In a fire nozzle, a baffle 42 mm across sits in the mouth on the end of a long stem, and this part holds the stem's other end in the middle of the waterway. The tube's bore is 38.1 mm. On the upstream side it widens to 44.2 mm for a depth of 6.35 mm, which forms a shoulder that faces the incoming water. A flat rubber gasket with a 39.1 mm bore lies across the seat's upstream end, clamped by the elbow that screws in before it. The stem has an M8 end with a 12.7 mm shoulder, and a nut goes on upstream. The baffle's ring gap passes 800 l/min through 380 mm², and nothing before it should choke or swirl the water. At the working 7 bar the water pulls the baffle forward with up to 1 kN, and with up to twice that if the line surges to 14 bar. The water may be dirty. Twenty a year.

I cut it by laser from 6.35 mm 304 plate, which fills the seat's depth and doesn't rust. It is a 44 mm disc with an 8.5 mm hole for the stem, a 16 mm hub and three arms. The pull presses its rim against the shoulder, and the gasket keeps it there when the water is off, so it needs no screws.

The three windows leave about 750 mm², twice the baffle's gap. The arms are 3.5 mm wide but 6.35 mm deep along the flow, so they block little and help to straighten it.

Each arm spans 10.5 mm. Taken as a plain cantilever at 1 kN, it sees 333 N x 10.5 / 23.5 mm³ = 149 MPa, below the 210 MPa at which 304 yields. A 14 bar surge doubles that, unless the rim holds the arms' outer ends and so halves it again. A pressure test must settle this. Corners of 2 mm radius ease the roots.

The part in build123d (millimetres):

```python
"""Spider."""

from build123d import *

BASE = (Align.CENTER, Align.CENTER, Align.MIN)
T6 = 6.35
TUBE_BORE = 38.1

with BuildPart() as spider:  # holds the baffle's stem and straightens the flow
    with BuildSketch() as windows:
        Circle(TUBE_BORE / 2 - 0.55)
        Circle(8, mode=Mode.SUBTRACT)
        with PolarLocations(0, 3):
            Rectangle(TUBE_BORE, 3.5, align=(Align.MIN, Align.CENTER), mode=Mode.SUBTRACT)
        fillet(windows.vertices(), 2)
    Cylinder(22, T6, align=BASE)
    extrude(windows.sketch, T6, mode=Mode.SUBTRACT)
    Hole(4.25)

result = spider.part
```
